- Covers a small stepper motor that lies across the end of a robot arm, and keeps fingers off its plugs.
- Datum: the motor's axis where it meets the arm's side face; x counts outward from there.
- The motor stands on a housing 55.2 square with R3 corners, x 0 to 40. The housing has M3 threads at x 27, in the middle of its front and rear faces.
- Motor 42.3 square to x 88, encoder 38 square to x 104; their leads need room to bend. The plugs sink into sockets in the undersides of both, at x 83.5 and 96.5, and flat leads 1.5 thick run back into the arm through a groove under the housing.
- The arm's top is 30 above the axis and should run on flush. The arm's side cover ends 30.5 in front of the axis.
- A separate flat lid of the same outline closes the outer end.
- The motor gets warm and needs some air.
- Room: x up to 165.
- 40 a year, in a laboratory.

A 55.2 mm housing under a surface 30 mm above the axis points straight at a standard square tube, 60 × 60 × 2 mm. Its inside is 56 mm, so it slides over the housing with 0.4 mm a side and is centred by it. Folding the same box from sheet would leave a seam to close.

I saw the tube to 145 mm. That leaves 41 mm behind the encoder for spare lead. The plugs go in from below, where the tube leaves 6.8 mm under the motor and 9 mm under the encoder: enough for the flat leads to turn toward the arm. Two M3 screws, one in front and one behind, hold it to the housing, and it draws off sideways without disturbing the motor.

For air there is one milled slot, 50 × 4 mm, in the front face between x 72 and 122. It lies beside the rear of the motor and the encoder, and is too narrow for a finger.

The lid is welded on and ground flush. Both are then powder-coated as one piece.

The model, in FreeCAD:

```python
"""Y motor cover. The origin is the brief's datum, but x runs negative outward from the arm; y points to the rear and z up."""

import FreeCAD as App
import Part
from FreeCAD import Vector

CLEAR = {3: 3.4, 4: 4.5, 5: 5.5, 6: 6.6, 8: 9}
MOTOR_COVER, MOTOR_COVER_WALL, MOTOR_COVER_L, MOTOR_COVER_R, MOTOR_COVER_SCREW_X = 60, 2, 145, 4, -27
MOTOR_VENT = (-97, 12, 50, 4)  # x, z, length, width


def rounded_bar(side, radius):
    """A square bar along x, with its long edges rounded."""
    bar = Part.makeBox(MOTOR_COVER_L, side, side, Vector(-MOTOR_COVER_L, -side / 2, -side / 2))
    return bar.makeFillet(radius, [e for e in bar.Edges if e.BoundBox.XLength > MOTOR_COVER_L / 2])


def slot(x, y, z, length, width):
    """A slot face along x, centred on the point and square to y."""
    r = width / 2
    a = length / 2 - r
    top_left, top_right = Vector(x - a, y, z + r), Vector(x + a, y, z + r)
    low_left, low_right = Vector(x - a, y, z - r), Vector(x + a, y, z - r)
    return Part.Face(Part.Wire([
        Part.LineSegment(low_left, low_right).toShape(),
        Part.Arc(low_right, Vector(x + a + r, y, z), top_right).toShape(),
        Part.LineSegment(top_right, top_left).toShape(),
        Part.Arc(top_left, Vector(x - a - r, y, z), low_left).toShape(),
    ]))


x, z, length, width = MOTOR_VENT
inside = MOTOR_COVER - 2 * MOTOR_COVER_WALL
cover = rounded_bar(MOTOR_COVER, MOTOR_COVER_R).cut(rounded_bar(inside, MOTOR_COVER_R - MOTOR_COVER_WALL))
vent = slot(x, -MOTOR_COVER / 2, z, length, width).extrude(Vector(0, MOTOR_COVER_WALL, 0))
cover = cover.cut(vent)
screw = Part.makeCylinder(CLEAR[3] / 2, MOTOR_COVER, Vector(MOTOR_COVER_SCREW_X, -MOTOR_COVER / 2, 0), Vector(0, 1, 0))
cover = cover.cut(screw)

result = cover
Part.show(result)
```
